This is the main deck of a quadcopter, and it ties four arms beneath it to the posts and electronics above. From its centre, with x towards the tail, it meets 5 mm posts at (-93, ±15.5), (±32, ±17) and (110, ±15.5), all screwed from below with M3; arms with 22 mm wide roots that run out at 55 degrees to x from the (±32, ±17) posts, each with a second M3 screw at (±43.5, ±33.4); four M3 board screws at (±15.25, ±15.25); two upright camera plates with 10 x 2 mm tabs at (-77, ±11); and a 20 x 20 mm transmitter pattern centred at x = 80. The arms bring up to 13.2 N m of bending across the middle line, the arm and board screws are turned from below with no hand free above, and we need 10,000 a year for dry outdoor use.

Everything joins this plate in one plane, so it is a flat piece: 3 mm 6061-T6 sheet, drilled and routed in one set-up. Even if a strip just 90 mm long took all the bending at the middle line, it would carry 13,200/(90 x 9/6) = 98 MPa, against a yield of about 240 MPa.

Four lobes follow the arms' roots to 27 mm beyond the posts, so each arm is backed past its outer screw. Nose and tail narrow to 39 mm, enough for the end posts. The arm and board screws get 4.2 mm holes for press nuts, which hold themselves while the screws are turned from below. Posts and transmitter get 3.2 mm clearance holes.

The tab slots are 10.2 x 2.2 mm. A round cutter can't leave square corners, so it runs out sideways at each one and the tabs seat fully. There is a rounded window near each end.

CAD program (build123d, mm):

```python
"""Bottom plate."""

import math
from build123d import *

ARM_ANGLE = 55  # to the body's long axis
MID_POST = (32, 17)  # each arm's centre line runs through a middle post
NOSE_POST_X, TAIL_POST_X, END_POST_Y = -93, 110, 15.5
M3_CLEAR = 3.2
BOTTOM_T = 3
CAMERA_T = 2
ARM_ROOT_W = 22
ARM_BOLT_AT = 20  # along the arm from the middle post
WAIST_Y = 22.5
BOTTOM_Y = 19.5
EAR_R, EAR_NOTCH = 4, 6
LOBE_L, LOBE_END_W, FLARE_X = 27, 11, 68
PRESS_NUT_HOLE = 4.2  # press nut M3
WINDOW_R = 3
BOTTOM_WINDOWS = [(-82, -56, 12), (84, 101, 9)]  # from x, to x, width
VIDEO_X, VIDEO_PITCH = 80, 20  # 20 x 20 pattern for a video transmitter up to 36 mm square
CAMERA_BAY = 20  # for a 19 mm micro camera
TAB_X = -77
TAB_W = 10
TAB_PLAY = 0.2
TAB_RELIEF_D = 2.2
ROTORS = [("front left", -1, -1, -1, 109), ("front right", -1, 1, 1, -1), ("rear right", 1, 1, -1, 65), ("rear left", 1, -1, 1, 67)]
STACK_PITCH = 30.5
COS, SIN = math.cos(math.radians(ARM_ANGLE)), math.sin(math.radians(ARM_ANGLE))


def on_arm(along, across=0.0):
    """A point of the rear right arm in the body's plan; across counts away from the body's middle."""
    return MID_POST[0] + along * COS + across * SIN, MID_POST[1] + along * SIN - across * COS


def four(x, y):
    return [(sx * x, sy * y) for _, sx, sy, _, _ in ROTORS]


END_POSTS = [(x, s * END_POST_Y) for x in (NOSE_POST_X, TAIL_POST_X) for s in (-1, 1)]
MID_POSTS = four(*MID_POST)
ARM_BOLTS = four(*on_arm(ARM_BOLT_AT))
STACK = four(STACK_PITCH / 2, STACK_PITCH / 2)
TAB_SLOTS = [(TAB_X, s * (CAMERA_BAY + CAMERA_T) / 2) for s in (-1, 1)]
VIDEO_HOLES = [(VIDEO_X + x, y) for x, y in four(VIDEO_PITCH / 2, VIDEO_PITCH / 2)]


def outline(corners):
    """A face through corners (x, y, radius)."""
    with BuildSketch(mode=Mode.PRIVATE) as sketch:
        with BuildLine():
            Polyline([c[:2] for c in corners], close=True)
        make_face()
        for x, y, r in corners:
            if r:
                fillet(sketch.vertices().sort_by_distance((x, y, 0))[0], r)
    return sketch.sketch


def both_sides(half):
    return half + [(x, -y, r) for x, y, r in reversed(half)]


def both_ends(quarter):
    return [(-x, y, r) for x, y, r in reversed(quarter)] + quarter


def windows(rows):
    with BuildSketch(mode=Mode.PRIVATE) as sketch:
        for x0, x1, width in rows:
            with Locations(((x0 + x1) / 2, 0)):
                RectangleRounded(x1 - x0, width, WINDOW_R)
    return sketch.sketch


def tab_slots():
    """Square-ended slots for the camera plates' tabs; the cutter runs out sideways at each corner."""
    length, width = TAB_W + TAB_PLAY, CAMERA_T + TAB_PLAY
    with BuildSketch(mode=Mode.PRIVATE) as sketch:
        with Locations(TAB_SLOTS):
            Rectangle(length, width)
            with GridLocations(length - TAB_RELIEF_D, 1, 2, 1):
                SlotCenterToCenter(width, TAB_RELIEF_D, rotation=90)
    return sketch.sketch


def lobe():
    """The corners of a plate where it lies on an arm's root, from the waist round to the outer side."""
    half = ARM_ROOT_W / 2
    return [(*on_arm((WAIST_Y - MID_POST[1] - half * COS) / SIN, -half), 10), (*on_arm(ARM_BOLT_AT, -half + 0.5), 6),
            (*on_arm(LOBE_L, -LOBE_END_W / 2), 5), (*on_arm(LOBE_L, LOBE_END_W / 2), 5), (*on_arm(ARM_BOLT_AT + 1, half - 0.5), 4)]


middle = both_ends(lobe() + [(FLARE_X, BOTTOM_Y, 25)])
nose, tail, inner = NOSE_POST_X - EAR_R, TAIL_POST_X + EAR_R, END_POST_Y - EAR_R
half = [(NOSE_POST_X + EAR_NOTCH, EAR_NOTCH, 6), (nose, inner + 0.5, 3.5), (nose, BOTTOM_Y, 3.5), *middle,
        (tail, BOTTOM_Y, 3.5), (tail, inner + 0.5, 3.5), (TAIL_POST_X - EAR_R, EAR_NOTCH, 6)]
with BuildPart() as plate:
    extrude(outline(both_sides(half)), BOTTOM_T, dir=(0, 0, 1))
    extrude(windows(BOTTOM_WINDOWS), BOTTOM_T, mode=Mode.SUBTRACT)
    extrude(tab_slots(), BOTTOM_T, mode=Mode.SUBTRACT)
    with Locations(END_POSTS + MID_POSTS + VIDEO_HOLES):
        Hole(M3_CLEAR / 2)
    with Locations(ARM_BOLTS + STACK):
        Hole(PRESS_NUT_HOLE / 2)

result = plate.part
```
